The knife of a folding cutlery set must cut food with 40 N on its edge, over at least 50 mm. From its pivot axis, folded along +x, it swings out toward −y through 180 degrees on a 5.46 mm bush, 1.34 mm long, between 16 mm washers. A spring pad presses in at y 5.3, knee at x −2.3, with a 58 degree ramp toward +x; a 2.48 mm post at (5.2, 5.74) stops it shut, the spring's end at x −6.12, beyond y 8.5, stops it open. A guard rib's inner face runs at y 5.5 from x 12, then round (42.4, −34.8) at a radius of 40.3 mm; the edge must stay 1 mm clear. Its own cap, 19.8 mm wide, starts 2.1 mm above its underside, and a spoon passes at 2.5 mm. It opens by fingernail and is hand washed; 10,000 a year.

The guard draws the edge for me: straight at y 4, then a belly of 38.8 mm radius, always 1.5 mm inside the rib. That gives about 64 mm of edge, and the point lies 72.3 mm from the pivot.

It is 420 stainless, 1.5 mm thick, blanked, milled and hardened to about 55 HRC so the edge lasts. The blade is ground at 4 degrees a side down to 0.4 mm, then honed at 15 a side. That slices well and still leaves a sturdy edge.

Cutting pushes the blade past open. A shoulder 6.2 mm from the pivot therefore bears on the spring's end: 40 N at the point gives 40 x 72.3 / 8.5, about 340 N there. A notch beside it takes the pad's ramp.

The nail nick, 0.6 mm deep, lies near the spine, which swings out first. Both tang faces are ground to 1.3 mm for free turning with little wobble.

The part in CadQuery (millimetres):

```python
"""Knife."""

from math import atan2, cos, degrees, radians, sin, tan
import cadquery as cq

BORE = 5.5
TOOL_T = 1.5
SQUARE_R = 8.8
TANG_T = 1.3  # within SQUARE_R both faces are ground to this, where the washers bear
TANG_R, TANG_FLAT = 6.3, 4.5
SHUT_CAM, OPEN_CAM = 32, 15  # degrees outboard of the pivot, as each meets the pad
SHUT_LEAD, OPEN_LEAD = 6, 22  # each cam stands so many degrees past the tail's end, and the open one rises above it
CAM_R, WAIST_X, NOTCH_X = 0.7, 0.5, 2.4  # the open cam is the wall of a notch, into which the pad drops
SHOULDER = 6.2  # open stop: it meets the spring's end
NECK_X, FLARE_X, FLARE_Y = 10.3, 7.6, 5.7
SPINE = 10.4
KNIFE_L, BELLY_CORNER, BELLY_R = 72.8, 60.3, 39
BLADE_Y, HEEL_X, EDGE_STOCK = 4.2, 12, 0.2
GRIND_ANGLE, EDGE_T, EDGE_ANGLE = 4, 0.4, 15  # a side: the main grind thins the blade to EDGE_T, then the edge is honed on
NICK_X, NICK_Y, NICK_R, NICK_DEPTH = 6.5, 2.2, 12, 0.6  # nail nick: a lens, rounded out of a rhombus of these half diagonals
KNIFE_NICK = (38, -7.2, 0)
TANG_SUNK = (TOOL_T - TANG_T) / 2
BELLY_TURN = degrees(atan2(BLADE_Y + SPINE, KNIFE_L - BELLY_CORNER))
BELLY_X, BELLY_Y = BELLY_CORNER - BELLY_R * tan(radians(BELLY_TURN / 2)), BLADE_Y - BELLY_R  # centre of the belly
HONE_W = EDGE_T / 2 / tan(radians(EDGE_ANGLE))


def on_tail(angle, lead, radius):
    """A corner at this angle round the pivot, on a line that touches the tang's tail lead degrees away."""
    reach = TANG_R / cos(radians(lead))
    return reach * cos(radians(angle)), reach * sin(radians(angle)), radius


def nick(x, y, angle):
    c, s = cos(radians(angle)), sin(radians(angle))
    return [(x + u * c - v * s, y + u * s + v * c, r) for u, v, r in ((NICK_X, 0, 0.8), (0, NICK_Y, NICK_R), (-NICK_X, 0, 0.8), (0, -NICK_Y, NICK_R))]


TAIL_FROM, TAIL_TO = 90 + SHUT_CAM + SHUT_LEAD, 270 + OPEN_CAM - OPEN_LEAD
TAIL = [on_tail(90 + SHUT_CAM, SHUT_LEAD, CAM_R), on_tail((TAIL_FROM + TAIL_TO) / 2, (TAIL_TO - TAIL_FROM) / 2, TANG_R),
        on_tail(270 + OPEN_CAM, OPEN_LEAD, CAM_R)]
TANG = [(FLARE_X, FLARE_Y, 0.8), (FLARE_X - 1, TANG_FLAT, 0.8), (WAIST_X, TANG_FLAT, 5), *TAIL, (NOTCH_X, -TANG_FLAT, 0.8), (SHOULDER, -TANG_FLAT, 0.8)]
KNIFE = [(NECK_X, BLADE_Y, 4), *TANG, (SHOULDER, -SPINE, 0.75), (KNIFE_L, -SPINE, 0.4), (BELLY_CORNER, BLADE_Y, BELLY_R)]


def outline(corners):
    points = [c[:2] for c in corners]
    shape = cq.Sketch().polygon([*points, points[0]])
    for x, y, r in corners:
        shape = shape.vertices(cq.selectors.NearestToPointSelector((x, y, 0))).fillet(r).reset()
    return shape


def pivot_seat():
    """What is taken from a tang: the bore, and a shallow round on each face for a washer."""
    washer = cq.Workplane("XY").circle(SQUARE_R).extrude(TANG_SUNK, both=True)
    return (
        cq.Workplane("XY")
        .circle(BORE / 2)
        .extrude(TOOL_T)
        .union(washer)
        .union(washer.translate((0, 0, TOOL_T)))
    )


width = (TOOL_T - EDGE_T) / 2 / tan(radians(GRIND_ANGLE)) + HONE_W
side = [(-HONE_W, EDGE_T / 2), (-width, TOOL_T / 2), (-width, TOOL_T), (2, TOOL_T)]
bevels = [(0, 0), *((y, -z) for y, z in side), *reversed(side)]
edge = cq.Workplane("YZ", origin=(BELLY_X, BLADE_Y - EDGE_STOCK, TOOL_T / 2))
axis_y = BELLY_Y - (BLADE_Y - EDGE_STOCK)

straight_grind = edge.polyline(bevels).close().extrude(HEEL_X - BELLY_X)
belly_grind = edge.polyline(bevels).close().revolve(BELLY_TURN + 10, (axis_y, 0), (axis_y, -1))
nail_nick = (
    cq.Workplane("XY", origin=(0, 0, TOOL_T))
    .placeSketch(outline(nick(*KNIFE_NICK)))
    .extrude(-NICK_DEPTH)
)

knife = (
    cq.Workplane("XY")
    .placeSketch(outline(KNIFE))
    .extrude(TOOL_T)
    .cut(pivot_seat())
    .cut(nail_nick)
    .cut(straight_grind)
    .cut(belly_grind)
)

result = knife
```
